Each finger joint of a piano-style robot hand is pulled by two steel wires, one for each direction. This is the wheel they pull on: 26 a year.

It sits on a 3 mm pin, in a gap 3.3 wide beside the link it moves. A 2 mm dowel in that link, 4 from the pin's axis, has to drive it. The wires are 0.8 mm thick, come in 8.5 from the axis on either side, and end in crimped 2 mm balls. They may cross on the wheel. Tension reaches about 70 N and torque 0.44 N m. Neighbouring fingers are 23.5 apart, with their wheels side by side. A worn wire must come out with the joint's pin left in, and a slack one must not fall off.

The wheel is turned from 6061, 20 across and 3 thick. That leaves 0.3 mm of side play in the gap and 3.5 mm to the next finger's wheel.

One groove, 1.1 wide, serves both wires. Its floor is 16.2 across, so the wire's centre runs at 8.5 radius, and the bend is 21 wire diameters. The groove is 1.9 deep, more than two wires, so crossed wires stay between the flanges.

Two 2.1 holes cross the groove's floor, 3.3 apart, one for each ball. The ball can't follow its wire out through a 1.1 groove, and the wire, caught between the flanges, keeps the ball from sliding out sideways.

A 2 mm hole at 4 radius takes the dowel. At peak torque it carries 0.44 / 0.004 = 110 N, or 18 MPa on the aluminium.

The part in CadQuery (millimetres):

```python
"""Finger pulley."""

import math
import cadquery as cq


def polar(r, angle):
    return r * math.cos(math.radians(angle)), r * math.sin(math.radians(angle))


PIN = 3
WIRE_D = 0.8
GROOVE = 1.1
BALL_HOLE = 2.1
BALLS_APART = 3.3
WIRE_R = 8.5
FINGER_PULLEY_D = 20
FINGER_PULLEY_T = 3
KEY = 2
KEY_R = 4


def grooved(bore, d, high, pitch_radius, plane):
    """A wheel with one groove for its two wires."""
    floor, low, up = 2 * pitch_radius - WIRE_D, plane - GROOVE / 2, plane + GROOVE / 2
    corners = [(bore, 0), (d, 0), (d, low), (floor, low), (floor, up), (d, up), (d, high), (bore, high)]
    return (
        cq.Workplane("XZ")
        .polyline([(across / 2, z) for across, z in corners])
        .close()
        .revolve(360, (0, 0, 0), (0, 1, 0))
    )


def ball_angle(pitch_radius):
    return math.degrees(math.asin(BALLS_APART / (2 * pitch_radius - WIRE_D)))


def ball_spots(pitch_radius, toward):
    """Across the floor of the groove, one for each wire."""
    return [polar(pitch_radius - WIRE_D / 2, toward + way * ball_angle(pitch_radius)) for way in (1, -1)]


wheel = (
    grooved(PIN + 0.1, FINGER_PULLEY_D, FINGER_PULLEY_T, WIRE_R, FINGER_PULLEY_T / 2)
    .faces(">Z")
    .workplane(origin=(0, 0, 0))
    .pushPoints(ball_spots(WIRE_R, 0))
    .hole(BALL_HOLE)
    .faces(">Z")
    .workplane(origin=(0, 0, 0))
    .pushPoints([(KEY_R, 0)])
    .hole(KEY)
)

result = wheel
```
